- Carries a robot's wrist, two wrist motors and their lines, all inside.
- Datum: output face of the roll reducer, x along its axis, y across. Wrist axis along y at x 713.
- Reducer: Ø120 pilot, 8 M10 on Ø96, Ø8 pin at radius 48; a Ø78 cable-tube flange, 2.8 thick, lies in the joint.
- Wrist: 94 wide, radius 68, its nose Ø126 as far as 86 mm from the wrist axis, then widening to Ø134 at 108 mm; swings ±125 degrees.
- Wrist reducer: flange seat at y −64, case Ø114, 12 M5 on Ø124. Opposite: bearing 80 × 100 × 10, outer face y 70, and seal 75 × 95 × 8.
- Motors: 80 square, 142 long, across the arm at x 278 and 478, flanges at y −58 and +58, on plates 136 × 98 × 6 sliding ±4 for belt tension.
- Lines: held by a clip on one M6 screw at x 166, y −49; an 8 mm air line leaves toward the wrist by an M14 × 1 union.
- Peak bending 3.1 kN m at the root, falling to zero at x 1053; torque 660 N m.
- Light; IP67; 300 a year.

Everything here hangs on the elbow, so the forearm is A356, sand-cast with one core for the hollow and one for the fork.

The root is round to suit the reducer and blends into a box 140 high with 7 mm top and bottom walls. The motors need windows through both sides, so there the top and bottom carry the bending. At x 278 that is 2270 N m / (133 mm × 686 mm²) = 25 MPa.

The wrist sits in a fork. Both cheeks hold it, the reducer in one and the ball bearing in the other, so the reducer doesn't take the tilting load alone. The fork's lands stand 100 apart, 3 mm clear of the wrist on each side.

The eight root screws lie deep inside. Eight M20 × 1.5 ports in the fork's crotch let a long straight driver reach them, and are then plugged. The cable-tube flange gets a recess 3 deep, so the forearm seats on the reducer alone. Flat milled rims on both sides take covers.

The part in FreeCAD (millimetres):

```python
"""Forearm. x runs along the roll axis (axis 4) from the elbow axis (axis 3), so the brief's datum lies at x 312 here. Axis 5 is the wrist axis."""

import math
import FreeCAD as App
import Part
from FreeCAD import Vector

FOREARM = 1025  # along axis 4, from axis 3 to the wrist centre
DRAFT = 1.2  # on castings, which all part at right angles to y
STOCK = 3  # on the faces of castings that are machined
RING_PRESS = 0.015  # taken off the seat of a bearing's outer ring, M7
DOWEL_D = 8
MARK_D, MARK_DEEP = 4, 4  # mastering holes of axes 2 to 6
PITCHES = {3: 0.5, 4: 0.7, 5: 0.8, 6: 1, 8: 1.25, 10: 1.5, 12: 1.75, 16: 2}
CLEARANCE = {3: 3.4, 4: 4.5, 5: 5.5, 6: 6.6, 8: 9, 10: 11, 12: 13.5, 16: 17.5}


def facing(way, x=0, y=0, z=0):
    """A placement at the point whose z axis is "+X" to "-Z". Those across y have the link's x as their own, those across x its y."""
    normal = {"X": Vector(1, 0, 0), "Y": Vector(0, 1, 0), "Z": Vector(0, 0, 1)}[way[1]] * (1 if way[0] == "+" else -1)
    x_dir = Vector(0, 1, 0) if way[1] == "X" else Vector(1, 0, 0)
    return App.Placement(Vector(x, y, z), App.Rotation(x_dir, normal.cross(x_dir), normal, "ZXY"))


def polar(r, angle, x=0, y=0):
    return x + r * math.cos(math.radians(angle)), y + r * math.sin(math.radians(angle))


def circle(d, count, start=0, spread=(0,)):
    """Points on a pitch circle; with spread, a group of them at each place."""
    return [polar(d / 2, start + 360 * k / count + more) for k in range(count) for more in spread]


def grid(xs, ys):
    return [(x, y) for x in xs for y in ys]


def both(v):
    return -v, v


def rectangle(x0, x1, y0, y1, r):
    """Corners (x, y, radius) of a rounded rectangle."""
    return [(x0 + r, y0 + r, r), (x1 - r, y0 + r, r), (x1 - r, y1 - r, r), (x0 + r, y1 - r, r)]


def slot(x0, x1, y, r):
    return [(x0, y, r), (x1, y, r)]


def filleted(points, r):
    """Corners of an anticlockwise polygon, each rounded; a hollow corner gets a negative radius."""
    corners = []
    points = [Vector(x, y, 0) for x, y in points]
    for a, b, c in zip(points[-1:] + points, points, points[1:] + points[:1]):
        u, v = (b - a).normalize(), (c - b).normalize()
        turn = u.cross(v).z
        centre = b + (v - u) * (r / abs(turn))
        corners.append((centre.x, centre.y, math.copysign(r, turn)))
    return corners


def arcs(corners, inset=0):
    """An outline that runs anticlockwise round circles (x, y, r) like a belt: start, middle and end of each arc."""
    rounds = [(x, y, r - inset) for x, y, r in corners]
    normals = [math.degrees(math.atan2(b[1] - a[1], b[0] - a[0]) + math.asin((a[2] - b[2]) / math.dist(a[:2], b[:2]))) - 90 for a, b in zip(rounds, rounds[1:] + rounds[:1])]
    found = []
    for (x, y, r), first, last in zip(rounds, normals[-1:] + normals, normals):
        turn = (last - first) % 360 - 360 * (r < 0)
        found.append([polar(r, first + turn * f, x, y) for f in (0, 0.5, 1)])
    return found


def outline(corners, inset=0, z=0):
    bends = [[Vector(x, y, z) for x, y in bend] for bend in arcs(corners, inset)]
    edges = []
    for bend, following in zip(bends, bends[1:] + bends[:1]):
        edges.append(Part.Arc(*bend).toShape())
        edges.append(Part.LineSegment(bend[2], following[0]).toShape())
    return Part.Wire(edges)


def turned(profile, at):
    """Points (radius, height) revolved about the placement's z axis."""
    points = [Vector(r, 0, h) for r, h in profile]
    solid = Part.Face(Part.makePolygon(points + points[:1])).revolve(Vector(0, 0, 0), Vector(0, 0, 1), 360)
    solid.Placement = at
    return solid


def prism(corners, at, height, draft=0, edge=0):
    """An outline drawn up from the placement, with draft and a rounded top edge."""
    if draft:
        top = outline(corners, height * math.tan(math.radians(draft)), height)
        solid = Part.makeLoft([outline(corners), top], True, True)
    else:
        solid = Part.Face(outline(corners)).extrude(Vector(0, 0, height))
    if edge:
        solid = solid.makeFillet(edge, [e for e in solid.Edges if e.CenterOfMass.z > height - 0.01])
    solid.Placement = at
    return solid


def drawn(corners, y0, y1, draft=DRAFT, edge=0):
    """An outline in x and z, the same above and below z = 0, drawn from y0 to y1 as a pattern is: it narrows on the way."""
    return prism(corners, facing("-Y" if y1 < y0 else "+Y", y=y0), abs(y1 - y0), draft, edge)


def parted(corners, near, far, draft=DRAFT, edge=0):
    """An outline on the parting, drawn to both sides."""
    return drawn(corners, 0, near, draft, edge).fuse(drawn(corners, 0, far, draft, edge)).removeSplitter()


def face_off(shape, x):
    """Machines away all that lies on the elbow's side of x."""
    return shape.cut(Part.makeBox(100, 400, 400, Vector(x - 100, -200, -200)))


def seat(mouth, d, depth, lead=0):
    """A machined bore or spot face. Its mouth looks at the tool; lead is the lead-in chamfer."""
    rim = [(d / 2, -lead), (d / 2 + lead + 0.2, 0.2)] if lead else [(d / 2, 0.2)]
    return turned([(0, -depth), (d / 2, -depth), *rim, (0, 0.2)], mouth)


def places(face, at):
    return [face * App.Placement(Vector(x, y, 0), App.Rotation()) for x, y in at]


def tapped(face, at, d, length, grip):
    """Blind threads. The joint face looks toward the heads, which bear grip above it."""
    pitch = PITCHES[d]
    r, core = d / 2, (d - pitch) / 2
    thread = math.ceil(length - grip + 1.5 * pitch)
    drilled = thread + 2 * pitch
    profile = [(0, -drilled - 0.36 * core), (core, -drilled), (core, -thread), (r, -thread), (r, 1), (0, 1)]
    return [turned(profile, place) for place in places(face, at)]


def tapped_through(face, at, d, through):
    """Threads right through a wall."""
    profile = [(0, -through - 0.5), (d / 2, -through - 0.5), (d / 2, 1), (0, 1)]
    return [turned(profile, place) for place in places(face, at)]


def drilled_holes(face, at, d, grip):
    """Clearance holes."""
    r, top = CLEARANCE[d] / 2, grip + 0.5
    return [turned([(0, -0.5), (r, -0.5), (r, top), (0, top)], place) for place in places(face, at)]


def zero_mark(face):
    """One of a joint's two mastering holes: the two pins of a gauge enter them when the axis stands at zero."""
    return turned([(0, -MARK_DEEP - 0.3 * MARK_D), (MARK_D / 2, -MARK_DEEP), (MARK_D / 2, 2), (0, 2)], face)


# Reducer 4: hollow cycloidal reducer on two crossed roller rings
CARRIER_4_D = 120
OUT_BOLTS_4, OUT_GRIP_4 = circle(96, 2, 90, (-51, -17, 17, 51)), 15.6
DOWEL_4_Y = 48  # clocks the link on the output face
# Reducer 5: flat cycloidal reducer, size 25
FLANGE_5_D, FLANGE_5_TO = 133, -38
CASE_5_D = 114
CASE_BOLTS_5 = circle(124, 12, 15)

BELT_PITCH = 5
PULLEY_TEETH = 36
BELT_5, BELT_6 = 1050, 650  # pitch lengths
MOTOR_5_X, MOTOR_6_X = (FOREARM - (length - PULLEY_TEETH * BELT_PITCH) / 2 for length in (BELT_5, BELT_6))
WRIST_MOTOR_Y = 58
OUTPUT_4_X = 312
OUTPUT_5_Y = -26
R4_ON_FORE = facing("+X", OUTPUT_4_X)
M5_ON_FORE = facing("-Y", MOTOR_5_X, -WRIST_MOTOR_Y)
M6_ON_FORE = facing("+Y", MOTOR_6_X, WRIST_MOTOR_Y)

TUBE_4_FLANGE = (78, 3)
ROOT_WASHER = (10.5, 18, 1.6)  # ISO 7092, hardened
ROOT_X, ROOT_WALL_X, ROOT_OPENING = OUTPUT_4_X - 6, OUTPUT_4_X + OUT_GRIP_4 - ROOT_WASHER[2], 72
FORE_HALF, FORE_SIDE, FORE_EDGE, HEAD_R, FORE_WALL = 70, 88, 11, 78, 7
NECK = [(ROOT_X - 2 * STOCK, 90, 90, 88), (345, 88, 92, 82), (392, 83, 98, 68), (442, 77, 102, 54), (492, 73.5, 101, 41), (542, 71.5, 95, 27), (591, 70.3, 90, 16), (640, FORE_HALF, FORE_SIDE, FORE_EDGE)]
FORE_PLAN = [(600, -FORE_HALF + 20, 20), (955, -FORE_HALF - 120, -120), (FOREARM, 0, HEAD_R), (955, FORE_HALF + 120, -120), (600, FORE_HALF - 20, 20)]
SEAM_Y, COVER_X = 76, 400
CROTCH_X, CHEEK_Y, FORK_Y = 891, 65, 50
TRAY = [(432, -33, 20), (945, -113, -60), (FOREARM, 0, 69), (945, 113, -60), (432, 33, 20)]  # the opening under each side cover
TRAY_Y, CHEEK_TRAY_Y = WRIST_MOTOR_Y + 2, 70
PLATE_HALF, PLATE_SLOTS, PLATE_TRAVEL = (68, 49), grid(both(57), both(37)), 4
MOTOR_WINDOW = [(47, -42), (47, 42), (-47, 42), (-47, 23), (-66, 23), (-66, -23), (-47, -23), (-47, -42)]
WINDOWS = [rectangle(422, 508, -42, 42, 10), rectangle(666, 708, -42, 42, 10), *(filleted([(x + u, v) for u, v in MOTOR_WINDOW], 6) for x in (MOTOR_5_X, MOTOR_6_X))]
ROOM_HALF = WRIST_MOTOR_Y - 9  # between the side walls
FORE_CLIP_X = 478
FORE_CLIP_LUG = slot(FORE_CLIP_X, FORE_CLIP_X + 30, 0, 9)
FORK_BEARING, FORK_SEAL = (80, 100, 10), (75, 95, 8)
FORK_SHIM = (90, 99.8, 0.5)  # chosen by measuring from the wrist's cheek to the shoulder, so that only reducer 5 locates the wrist
COVER_FACE = facing("-Y", y=-SEAM_Y)
COVER_BOLTS = grid(range(448, CROTCH_X, 146), both(59))
HEAD_BOLTS = [polar(72, a, FOREARM) for a in (*both(35), *both(105))]  # on the narrow rim round axis 5
FLIP = App.Placement(Vector(0, 0, 0), App.Rotation(Vector(1, 0, 0), 180))  # from the forearm's near side to its far side
FORE_MARKS = [facing("+Y", ROOT_X + 8, NECK[0][2]), facing("+Z", FOREARM, CHEEK_Y - 3, HEAD_R - 1)]


def neck_section(x, half, side, r):
    """A rounded rectangle across the forearm; top and bottom fall by the draft from the parting."""
    t = math.radians(DRAFT)
    centre = (side - r, half - (side - r) * math.tan(t) - r / math.cos(t))
    a, m, b = (polar(r, angle, *centre) for angle in (90 - DRAFT, 45, 0))
    edges = []
    for way in (1, -1):
        at = lambda p, up: Vector(x, way * p[0], way * up * p[1])
        edges += [
            Part.LineSegment(at((0, half), 1), at(a, 1)).toShape(),
            Part.Arc(at(a, 1), at(m, 1), at(b, 1)).toShape(),
            Part.LineSegment(at(b, 1), at(b, -1)).toShape(),
            Part.Arc(at(b, -1), at(m, -1), at(a, -1)).toShape(),
            Part.LineSegment(at(a, -1), at((0, half), -1)).toShape(),
        ]
    return Part.Wire(edges)


def forearm_shape():
    """The forearm with its side covers, as one solid."""
    body = face_off(parted(FORE_PLAN, -FORE_SIDE, FORE_SIDE, edge=FORE_EDGE), NECK[-1][0])
    neck = Part.makeLoft([neck_section(*row) for row in NECK], True, False, False, 8)
    return body.fuse(neck).removeSplitter()


def cover_room(y):
    """All that lies in the near cover's place, beyond y."""
    plan = [(COVER_X, -y), (COVER_X, -SEAM_Y - STOCK - 1), (COVER_X - 2, -SEAM_Y - 60), (2 * FOREARM, -SEAM_Y - 60), (2 * FOREARM, -y)]
    points = [Vector(*p, -150) for p in plan]
    return Part.Face(Part.makePolygon(points + points[:1])).extrude(Vector(0, 0, 300))


def forearm_skin():
    """The forearm as cast, without its hollow and bores."""
    skin = forearm_shape()
    tools = [
        cover_room(SEAM_Y),
        drawn(TRAY, -SEAM_Y - STOCK - 1, -CHEEK_TRAY_Y, 2),
        drawn(rectangle(TRAY[0][0] - 19, CROTCH_X - 16, -52, 52, 19), -SEAM_Y, -TRAY_Y, 2),
    ]
    for tool in tools:
        skin = skin.cut(tool)
        skin = skin.cut(tool.transformed(FLIP.toMatrix()))
    return skin


def fork_gap():
    gap = prism(rectangle(CROTCH_X, FOREARM + 120, -CHEEK_Y, CHEEK_Y, 12), facing("+Z", z=-120), 240)
    for way in ("-Y", "+Y"):
        gap = gap.cut(turned([(0, FORK_Y), (HEAD_R - 4, FORK_Y), (HEAD_R + 1, FORK_Y + 5), (HEAD_R + 1, CHEEK_Y + 5), (0, CHEEK_Y + 5)], facing(way, FOREARM)))
    return gap


def forearm_room():
    """What the core leaves hollow."""
    side = ROOM_HALF
    rows = [(ROOT_WALL_X + 2, 81, 81, 79), (362, 78, 72, 60), (402, 74, 56, 30), (442, 69, side, 14), (482, 66, side, 12), (522, 64, side, 12), (562, FORE_HALF - FORE_WALL, side, 12)]
    room = Part.makeLoft([neck_section(*row) for row in rows], True, True)
    straight = Part.Face(neck_section(*rows[-1])).extrude(Vector(CROTCH_X - 8 - 562, 0, 0))
    room = room.fuse(straight).removeSplitter()
    windows = [prism(window, facing("-Y", y=TRAY_Y + 2), 2 * TRAY_Y + 4) for window in WINDOWS]
    room = room.multiFuse(windows).removeSplitter()
    return room.cut(prism(FORE_CLIP_LUG, facing("-Y", y=-side), TRAY_Y + 2 - side))


def plate_pocket(x):
    return rectangle(x - PLATE_HALF[0] - PLATE_TRAVEL, x + PLATE_HALF[0] + PLATE_TRAVEL, -PLATE_HALF[1] - 1, PLATE_HALF[1] + 1, 7)


forearm = forearm_skin().cut(fork_gap()).cut(forearm_room())
forearm = face_off(forearm, ROOT_X)

pockets = [prism(plate_pocket(MOTOR_5_X), facing("-Y", y=-WRIST_MOTOR_Y), 5), prism(plate_pocket(MOTOR_6_X), facing("+Y", y=WRIST_MOTOR_Y), 5)]
for pocket in pockets:
    forearm = forearm.cut(pocket)

case_5_face = facing("-Y", FOREARM, OUTPUT_5_Y + FLANGE_5_TO)
bearing_floor = CHEEK_TRAY_Y - FORK_BEARING[2] - FORK_SHIM[2]
seats = [
    seat(facing("-X", ROOT_X), CARRIER_4_D, OUTPUT_4_X - ROOT_X, 0.5),
    seat(facing("-X", OUTPUT_4_X), *TUBE_4_FLANGE),
    seat(facing("-X", OUTPUT_4_X + TUBE_4_FLANGE[1]), ROOT_OPENING, ROOT_WALL_X - OUTPUT_4_X),
    seat(facing("-Y", FOREARM, -SEAM_Y), FLANGE_5_D + 2, SEAM_Y + OUTPUT_5_Y + FLANGE_5_TO),
    seat(case_5_face, CASE_5_D, 15, 0.5),
    seat(facing("+Y", FOREARM, CHEEK_TRAY_Y), FORK_BEARING[1] - RING_PRESS, FORK_BEARING[2] + FORK_SHIM[2], 0.5),
    seat(facing("+Y", FOREARM, bearing_floor), FORK_SEAL[1], 11, 0.5),
    seat(facing("-X", OUTPUT_4_X, DOWEL_4_Y), DOWEL_D, ROOT_WALL_X - OUTPUT_4_X + STOCK),
    Part.makeCylinder(60, 4, Vector(ROOT_WALL_X, 0, 0), Vector(1, 0, 0)),  # under the washers
]
for tool in seats:
    forearm = forearm.cut(tool)

holes = drilled_holes(R4_ON_FORE, OUT_BOLTS_4, 10, OUT_GRIP_4)
holes += tapped(case_5_face, CASE_BOLTS_5, 5, 12, 5)
for place in (M5_ON_FORE, M6_ON_FORE):
    holes += tapped_through(place, PLATE_SLOTS, 5, 9)
for face in (COVER_FACE, FLIP * COVER_FACE):
    holes += tapped(face, COVER_BOLTS, 4, 12, 5)
    holes += tapped(face, HEAD_BOLTS, 3, 12, 6)
holes += tapped_through(facing("+X", CROTCH_X), [(0, 0)], 14, 8)  # air port
holes += tapped_through(facing("+X", CROTCH_X), OUT_BOLTS_4, 20, 8)  # each root screw goes straight in through one, on a long driver, before the wrist and its motors are fitted
holes += tapped_through(facing("-Y", FORE_CLIP_X, -TRAY_Y), [(0, 0)], 6, TRAY_Y - ROOM_HALF)
holes += [zero_mark(mark) for mark in FORE_MARKS]
forearm = forearm.cut(holes)

result = forearm.removeSplitter()
Part.show(result)
```
